Two guided air cylinders press the bag down in the gripper. Under each hangs a plate that carries two long skis, and the skis touch the bag.

Take the cylinder's tool plate as datum, its centre and underside. It is 38 × 90 mm, with four M6 threads, 12 mm deep, at (±13, ±15). The skis run along y, centred at x = ±28. They're 20 mm wide and flat on top, and each is fixed from below by two M5 × 16 countersunk screws at y = ±115, through 6 mm of ski. They have to lie flat against your plate. The cylinder pushes with 240 N and moves at 300 mm/s. Keep it light, as it rides at the end of the robot's arm. Two per gripper: 240 a year.

This is a flat distributor, so it's laser-cut from 10 mm aluminium 6061, then countersunk and tapped.

At 76 × 270 mm it covers the full width of both skis and extends 20 mm past their screws. The ski screws reach 10 mm past the ski, which the M5 threads take in full.

The four M6 screws to the tool plate go in from below, and their heads reach slightly under the skis' inner edges. They are therefore countersunk flush and fitted first, so the skis lie flat over them.

Two slots of 66 × 26 mm along the middle save about 85 g each pair. Beside them 50 mm of width remains. Half the push acts 70 mm beyond the tool plate: 120 × 70 = 8.4 N m, or 8,400 / 833 = 10 MPa.

The part in OpenSCAD (millimetres):

```openscad
// Presser plate.

$fn = 96;

eps = 0.01;

CLEAR = 6.6;  // for M6
PRESSER_X = 13;
PRESSER_Y = 15;
SHOE = [76, 270, 10];
SKI_X = 28;
SKI_Y = 115;

function both(size, middle = 0) = [middle - size, middle + size];

module grid(us, vs) {
    for (u = us, v = vs)
        translate([u, v]) children();
}

module rounded_rectangle(size, r) {
    offset(r) square([size[0] - 2 * r, size[1] - 2 * r], center = true);
}

// Slot along y.
module slot(length, width) {
    hull()
        for (y = both((length - width) / 2))
            translate([0, y]) circle(d = width);
}

// Hole through the shoe.
module drill(d) {
    translate([0, 0, -SHOE[2] - eps])
        cylinder(d = d, h = SHOE[2] + 2 * eps);
}

// For an ISO 10642 head, let into the underside.
module countersink(size, clear) {
    drill(clear);
    translate([0, 0, -SHOE[2] - eps])
        cylinder(r1 = 1.12 * size + eps, r2 = 0, h = 1.12 * size + eps);
}

difference() {
    translate([0, 0, -SHOE[2]])
        linear_extrude(SHOE[2])
            difference() {
                rounded_rectangle([SHOE[0], SHOE[1]], 6);
                grid([0], both(88)) slot(66, 26);
            }
    grid(both(PRESSER_X), both(PRESSER_Y)) countersink(6, CLEAR);
    grid(both(SKI_X), both(SKI_Y)) drill(5);
}
```
